Please design the pinion on a 150 W motor that rolls a robot's forearm. It runs at up to 5,730 rpm in grease, in both directions. Peak motor torque is about 1.4 N m.

Measure from the motor's mounting face, along the shaft. The shaft is Ø8 and 25 long. It has a 3 × 3 key, 8 long, centred at 19.5, and a flat for a set screw at 12.5, a quarter turn clockwise from the key as seen from the shaft's free end. The mating gear has 65 teeth of module 0.8 and a 20° pressure angle; its teeth lie from 17.5 to 25.5, and its axis is 40 away. The motor sits on a plate 10 thick with a Ø30 hole, and must come out through it with the pinion on.

We can't grind tooth flanks after hardening. Output: 1,000 a year.

The centre distance settles the teeth: 2 × 40 / 0.8 − 65 = 35. Their tips reach Ø29.6, which just passes the Ø30 hole. The toothed part is 8 wide, like its mate.

At 1.4 N m the tooth force is about 100 N, or some 43 MPa at the root, so strength isn't the issue. Wear at 8 m/s is. The pinion is therefore turned and hobbed in 16MnCr5 and then case-hardened. As hardening moves the flanks and they can't be ground, the teeth are cut 0.08 thin. The bore is ground.

A Ø18 hub, 9 long, reaches back toward the motor. The key carries the torque, and an M3 set screw in the hub holds the pinion in place. The screw lies just in front of the plate, where a key can reach it. The hub takes no carbon, so its thread stays tough.

CAD program (build123d, mm):

```python
"""Pinion of the forearm's roll axis, J4. The motor's mounting face is at z = 157.5, and its shaft points toward +z."""

import math
from collections import namedtuple
from build123d import *

WAYS = {"+X": (1, 0, 0), "-X": (-1, 0, 0), "+Y": (0, 1, 0), "-Y": (0, -1, 0), "+Z": (0, 0, 1), "-Z": (0, 0, -1)}
ORIGIN = (0, 0, 0)
UP = (Align.CENTER, Align.CENTER, Align.MIN)
DOWN = (Align.CENTER, Align.CENTER, Align.MAX)
PITCH = {3: 0.5, 4: 0.7, 5: 0.8, 6: 1, 8: 1.25, 10: 1.5, 12: 1.75, 16: 2}
LEAD_IN = 0.5
EDGE = 0.3
Seat = namedtuple("Seat", "way floor d height lead", defaults=(45,))  # an H7 bore, and the angle of its lead-in
Recess = namedtuple("Recess", "way floor d height")  # a round face or a clearance bore
Rim = namedtuple("Rim", "way floor d height outer")  # a round boss, freed as far as the outer diameter
Pocket = namedtuple("Pocket", "way floor length width radius height")  # a flat face or an opening
Drilled = namedtuple("Drilled", "way points d depth head sunk", defaults=(0, 0))  # points: where the screw heads bear
Tapped = namedtuple("Tapped", "way points m depth drilled fine", defaults=(0, 0))
Turned = namedtuple("Turned", "start outside inside grooves", defaults=((), ()))  # steps: (diameter, up to z), and the length of a 15 degree lead-in, negative at the upper end
Gear = namedtuple("Gear", "module teeth start end")


def on(way, point=ORIGIN):
    """A frame at the point whose z looks that way; its x is the next axis."""
    z = Vector(WAYS.get(way, way))
    x = {"X": (0, 1, 0), "Y": (0, 0, 1), "Z": (1, 0, 0)}[way[1]] if way in WAYS else None
    return Plane(origin=point, x_dir=x, z_dir=z).location


def polar(radius, angle):
    return radius * math.cos(math.radians(angle)), radius * math.sin(math.radians(angle))


def spots(holes):
    return [on(holes.way, p) for p in holes.points]


def pitch_of(tapped):
    return tapped.fine or PITCH[tapped.m]


def drill_depth(tapped):
    return tapped.drilled or tapped.depth + 3 * pitch_of(tapped)


Servo = namedtuple("Servo", "flange flange_t pcd screw spigot spigot_h body body_l brake brake_l encoder encoder_l shaft shaft_l key fins sockets")
J4_MOTOR = Servo(40, 5, 46, 3, 30, 2.5, 39, 68, 39, 30, 38, 22, 8, 25, 0, 0, (0, 0))
WRIST_KEY = 3
WRIST_KEYWAY_TOP = 5.4
J4_PINION = Gear(0.8, 35, 175, 183)
J4_PINION_BLANK = Turned(166, [(18, J4_PINION.start), (29.6, J4_PINION.end)], [(J4_MOTOR.shaft, J4_PINION.end)])
J4_PINION_SCREW = 170
J4_PINION_CUTS = {"set screw thread": Tapped(WAYS["+X"], [(9, 0, J4_PINION_SCREW)], 3, 6.5, 8)}


def outline(plane, points):
    """A closed sketch through the points; a third number rounds that corner."""
    with BuildSketch(plane) as sketch:
        with BuildLine():
            Polyline(*[p[:2] for p in points], close=True)
        make_face()
        for p in points:
            if len(p) > 2:
                fillet(sketch.vertices().sort_by_distance((*p[:2], 0))[0], p[2])
    return sketch.sketch


def panel(way, centre, length, width, radius):
    with BuildSketch(Plane(on(way, centre))) as sketch:
        if width == 2 * radius:
            SlotOverall(length, width)
        else:
            RectangleRounded(length, width, radius)
    return sketch.sketch


def spun(way, centre, points, mode=Mode.ADD):
    """Revolves (radius, height) points about that way."""
    frame = Plane(on(way, centre))
    revolve(outline(Plane(frame.origin, frame.x_dir, -frame.y_dir), points), Axis(centre, frame.z_dir), mode=mode)


def rod(way, start, d, length, mode=Mode.ADD):
    with Locations(on(way, start)):
        Cylinder(d / 2, length, align=UP, mode=mode)


def stepped(start, steps, side):
    """(radius, z) along the outside (side 1) or the bore (side -1) of a turned piece, with its edges broken."""
    points, low = [], start
    for k, (d, high, *lead) in enumerate(steps):
        before, after = (side * (d - steps[j][0]) / 2 if 0 <= j < len(steps) else 1 for j in (k - 1, k + 1))
        first, last = (min(EDGE, max(drop, 0)) for drop in (before, after))
        ends = [(first, first), (last, last)]
        for length in lead:
            ends[length < 0] = min(abs(length) * math.tan(math.radians(15)), after if length < 0 else before), abs(length)
        (drop, rise), (end_drop, fall) = ends
        points += [(d / 2 - side * drop, low), (d / 2, low + rise), (d / 2, high - fall), (d / 2 - side * end_drop, high)]
        low = high
    return list(dict.fromkeys((round(r, 4), round(z, 4)) for r, z in points))


def turn(piece):
    bore = stepped(piece.start, piece.inside, -1) or [(0, piece.start), (0, piece.outside[-1][1])]
    spun("+Z", ORIGIN, stepped(piece.start, piece.outside, 1) + bore[::-1])
    for d, low, high in piece.grooves:
        spun("+Z", ORIGIN, [(d / 2, low), (d / 2 + 5, low), (d / 2 + 5, high), (d / 2, high)], Mode.SUBTRACT)


def cut(*features):
    """Takes seats, faces and holes out of the part that is being built."""
    for f in features:
        if isinstance(f, Seat):
            r, lead = f.d / 2, LEAD_IN / math.tan(math.radians(f.lead))
            spun(f.way, f.floor, [(0, 0), (r, 0), (r, f.height - lead), (r + LEAD_IN, f.height), (0, f.height)], Mode.SUBTRACT)
        elif isinstance(f, Recess):
            rod(f.way, f.floor, f.d, f.height, Mode.SUBTRACT)
        elif isinstance(f, Rim):
            spun(f.way, f.floor, [(f.d / 2, 0), (f.outer / 2, 0), (f.outer / 2, f.height), (f.d / 2, f.height)], Mode.SUBTRACT)
        elif isinstance(f, Pocket):
            extrude(panel(f.way, f.floor, f.length, f.width, f.radius), f.height, mode=Mode.SUBTRACT)
        else:
            with Locations(*spots(f)):
                if isinstance(f, Tapped):
                    Cylinder(f.m / 2, f.depth, align=DOWN, mode=Mode.SUBTRACT)
                    Cylinder((f.m - pitch_of(f)) / 2, drill_depth(f), align=DOWN, mode=Mode.SUBTRACT)
                elif f.d:
                    Cylinder(f.d / 2, f.depth, align=DOWN, mode=Mode.SUBTRACT)
                if isinstance(f, Drilled) and f.head:
                    Cylinder(f.head / 2, f.sunk, align=UP, mode=Mode.SUBTRACT)


def flank(module, teeth, backlash):
    """(radius, half the tooth's angle) at the root, the pitch circle and the tip of a 20 degree involute."""
    pitch = module * teeth / 2
    base = pitch * math.cos(math.radians(20))
    involute = lambda r: math.tan(a := math.acos(min(base / r, 1))) - a
    half = (math.pi * module / 2 - backlash) / (2 * pitch) + involute(pitch)
    return [(r, math.degrees(half - involute(r))) for r in (pitch - 1.25 * module, pitch, pitch + module)]


BACKLASH = 0.08  # allows for the hardening, since the shop can grind bores but no flanks


def tooth_gaps(gear):
    side = [(r, 180 / gear.teeth - a) for r, a in flank(gear.module, gear.teeth, BACKLASH)]
    left, right = ([polar(r, s * a) for r, a in side] for s in (1, -1))
    with BuildSketch() as gap:
        with BuildLine():
            ThreePointArc(*left)
            Polyline(left[2], (side[2][0] + gear.module, 0), right[2])
            ThreePointArc(*right)
            Line(left[0], right[0])
        make_face()
    with BuildSketch(Plane.XY.offset(gear.start)) as gaps:
        with PolarLocations(0, gear.teeth, 180 / gear.teeth):
            add(gap.sketch)
    return gaps.sketch


def wrist_keyway():
    Box(WRIST_KEY, WRIST_KEYWAY_TOP, 400, align=(Align.CENTER, Align.MIN, Align.CENTER), mode=Mode.SUBTRACT)


def turned_piece(blank, cuts=None, gear=None):
    with BuildPart() as piece:
        turn(blank)
        cut(*(cuts or {}).values())
        if gear:
            extrude(tooth_gaps(gear), gear.end - gear.start, dir=(0, 0, 1), mode=Mode.SUBTRACT)
    return piece.part


with BuildPart() as pinion:
    add(turned_piece(J4_PINION_BLANK, J4_PINION_CUTS, J4_PINION))
    wrist_keyway()

result = pinion.part
```
